A drone's propeller motor turns on this shaft, which carries 490 N of upward pull from the rotor at up to 3000 rpm but no drive torque, since that passes outside it. With heights from the lower bearing's underside, two bearings of 17 mm bore and 10 mm width sit at 0 and 33 mm with a 23 mm spacer between them; the rotor's bell has a 22 mm bore from 49 to 57.5 mm and above it a recess, 27.5 mm across, from 58 to 61 mm, and the propeller hub above that is centred by a 12 mm bore. A plate screwed on from below must clamp both bearings' inner rings; the motor is exposed to spray, and 12,000 shafts are needed a year.

The diameters follow the load's path. The bell lifts against a 27 mm head, and the plate below passes the pull into the lower bearing. In the 17 mm section 490 N is only about 2 MPa, so the bearings set the size, not the strength.

I turn the shaft from 303 stainless, which machines quickly and resists the spray. A shoulder at 43 mm stops the upper inner ring. The lower end stops 0.5 mm inside the bearing, so that the plate grips the rings and not the shaft. A gap of 0.2 mm would be too little: the bearings' normal tolerance lets each inner ring be 0.12 mm narrow, 0.24 mm together, and the plate would then meet the shaft 0.04 mm short of clamping the rings. At 0.5 mm, 0.26 mm is left for errors in the lengths of shaft and spacer. Three M3 threads there, 7 mm deep on a 9.4 mm circle, hold the plate.

The bearing seats are turned to 17.006 mm. Between them the shaft is relieved by 0.4 mm in diameter, so the upper ring passes that length freely. The bell's seat is 22.06 mm for a press fit. A pilot just under 12 mm stands above the bell and centres the hub.

The model, in CadQuery:

```python
"""Rotor shaft. The lower bearing's underside, from which the brief counts heights, lies at z = 41."""

import math
import cadquery as cq

BEARING = (17, 35, 10)
BEARING_ZS = (41, 74)
BELL_TOP = 102
SHAFT_SEAT = 22
SHAFT_HEAD = 27
PILOT_D = 12
RETAINER_PCD = 9.4
PITCH = {3: 0.5, 4: 0.7, 5: 0.8, 6: 1, 8: 1.25, 10: 1, 24: 1.5}


def polar(r, angle):
    return r * math.cos(math.radians(angle)), r * math.sin(math.radians(angle))


def circle_of(d, count, start=0):
    return [polar(d / 2, start + 360 * k / count) for k in range(count)]


def turned(points):
    """Revolves an outline of (radius, height) about the Z axis."""
    return cq.Workplane("XZ").polyline(points).close().revolve(360, (0, 0, 0), (0, 1, 0))


def tapped(body, points, z, d, depth):
    """Blind threads, with the core drilled three pitches deeper and the drill's point."""
    core, deep = d - PITCH[d], depth + 3 * PITCH[d]
    thread = turned([(0, 0), (d / 2, 0), (d / 2, depth), (core / 2, depth), (core / 2, deep), (0, deep + 0.3 * core)])
    for x, y in points:
        body = body.cut(thread.translate((x, y, z)))
    return body


SHAFT_LOW, RETAINER_SCREWS, RETAINER_THREAD = BEARING_ZS[0] + 0.5, circle_of(RETAINER_PCD, 3), 7  # the end clears the plate even when both inner rings are narrow
SHAFT_RELIEF = (BEARING_ZS[0] + BEARING[2] + 1, BEARING_ZS[1] - 1)


def shaft_section():
    """The bearings' seats are k5, with a relief between them."""
    low, shoulder, r, seat, pilot = SHAFT_LOW, BEARING_ZS[1] + BEARING[2], BEARING[0] / 2 + 0.003, SHAFT_SEAT / 2 + 0.03, PILOT_D / 2 - 0.02
    a, b = SHAFT_RELIEF
    return [(0, low), (r - 0.5, low), (r, low + 0.5), (r, a), (r - 0.2, a + 1), (r - 0.2, b - 1), (r, b), (r, shoulder), (seat - 0.5, shoulder), (seat, shoulder + 1.5), (seat, BELL_TOP - 3),
            (SHAFT_HEAD / 2, BELL_TOP - 3), (SHAFT_HEAD / 2, BELL_TOP - 0.2), (pilot, BELL_TOP - 0.2), (pilot, BELL_TOP + 5.5), (pilot - 0.5, BELL_TOP + 6), (0, BELL_TOP + 6)]


part = turned(shaft_section())
part = tapped(part, RETAINER_SCREWS, SHAFT_LOW, 3, RETAINER_THREAD)

result = part
```
